An air cylinder pulls a rope sheave back and forth inside a box tube; design the piece that joins rod and sheave. The pull is 3.4 kN at most, along the tube.

The rod ends in an M20 x 1.5 thread. Behind your part sits a 10 mm jam nut, and 21 mm of thread then remain. The sheave is 80 mm across and 21 wide; its bearing stack is 22 wide, on a 12 mm pressed pin with 36 mm grip and a 16 x 2 mm head. The tube may be as small as 92.2 mm high and 42.5 wide inside, and is unmachined.

Four plastic rollers, 22 mm in diameter and 10.5 wide, guide the part on two pressed 8 mm axles. When the 4 mm rope goes slack it must stay in the sheave's groove; 5 mm dowels may be used. Nothing may reach more than 40 mm ahead of the sheave's axle. We build 80 a year.

The part is a fork, milled from one C45 bar in four set-ups, which keeps rod thread and axle square to each other without welding.

The fork is 36 mm wide with a 22.4 mm slot, so the bearing stack has 0.4 mm of play and each cheek is 6.8 mm thick. The pull gives about 6 MPa of tension in them and 21 MPa of pressure at the pin; the width follows from the pin. The slot's floor is 2 mm behind the sheave. The 22 mm of steel behind it take the M20 thread, whose end stays 1 mm short of the slot.

Above and below, a web narrows to 19 mm, so that a roller fits on each side of it and stays about 1 mm off the narrowest tube. The axles lie 34.3 mm from the centre, which leaves 0.8 mm above and below the rollers in the lowest tube. Two dowel holes put the keepers 0.9 mm off the sheave's rim, too close for a 4 mm rope. The cheeks end 20 mm ahead of the axle.

The part in build123d (millimetres):

```python
"""Carriage. A fork for the moving sheave and its two keepers, with a web above and below for the rollers."""

from collections import namedtuple
from build123d import *

Thread = namedtuple("Thread", "d pitch core")
M20F = Thread(20, 1.5, 18.5)
SHEAVE_D = 80
SHEAVE_BEARING = (15, 32, 9)
SPACER = (20, 2)
PIN_D = 12
PIN_L = 36
FORK_GAP, FORK_LEAD = 2 * (SHEAVE_BEARING[2] + SPACER[1]) + 0.4, 0.8
KEEPER_D = 5
CARRIAGE_BACK, CARRIAGE_L, CARRIAGE_WEB, CARRIAGE_H, FORK_R = SHEAVE_D / 2 + 2, 22, 19, 88, 20
CARRIAGE_KEEPERS = [(-20, z) for z in (-38.5, 38.5)]  # 0.9 off the sheave's rim, so that a slack rope stays in its groove
ROLLER_Z = 34.3
AXLE_D = 8
ROLLER_X = -CARRIAGE_BACK - CARRIAGE_L / 2
HUNG = (Align.CENTER, Align.CENTER, Align.MAX)


def plate_outline(*corners):
    """A flat outline from corners (x, y) or (x, y, radius)."""
    with BuildSketch() as outline:
        with BuildLine():
            Polyline(*[c[:2] for c in corners], close=True)
        make_face()
        for x, y, r in (c for c in corners if len(c) > 2):
            fillet(outline.vertices().sort_by_distance((x, y, 0))[0], r)
    return outline.sketch


def facing(at, normal):
    """The place of a hole or a fastener: its z points out of the face."""
    return Plane(origin=at, z_dir=normal).location


def drilled(d, depth):
    Cylinder(d / 2, depth, align=HUNG, mode=Mode.SUBTRACT)


back, wing, top = -CARRIAGE_BACK - CARRIAGE_L, -SHEAVE_D / 2, CARRIAGE_H / 2
half = [(back, FORK_R), (wing, FORK_R, 8.5), (wing, top), (-14, top, 8), (FORK_R, 12, 8)]
with BuildPart() as fork:
    extrude(Plane.XZ * plate_outline(*[(x, -z, *r) for x, z, *r in half], *half[::-1]), PIN_L / 2, both=True)
    extrude(Plane.XZ * plate_outline((back, -top, 6), (wing, -top), (wing, top), (back, top, 6)), CARRIAGE_WEB / 2, both=True)
    slot = [(-CARRIAGE_BACK, FORK_GAP / 2), (FORK_R - FORK_LEAD, FORK_GAP / 2), (FORK_R + 1, FORK_GAP / 2 + FORK_LEAD + 1)]
    extrude(plate_outline(*[(x, -y) for x, y in slot], *slot[::-1]), CARRIAGE_H, both=True, mode=Mode.SUBTRACT)
    with BuildSketch(Plane.XZ):
        with Locations((ROLLER_X, ROLLER_Z), (ROLLER_X, -ROLLER_Z)):
            Circle(AXLE_D / 2)
        with Locations(*CARRIAGE_KEEPERS):
            Circle(KEEPER_D / 2)
    extrude(amount=PIN_L, both=True, mode=Mode.SUBTRACT)
    with Locations(facing((0, -PIN_L / 2, 0), (0, -1, 0))):
        CounterSinkHole(PIN_D / 2, PIN_D / 2 + 0.5, PIN_L, counter_sink_angle=90)
    with Locations(facing((back, 0, 0), (-1, 0, 0))):
        drilled(M20F.d, CARRIAGE_L + 1)

result = fork.part
```
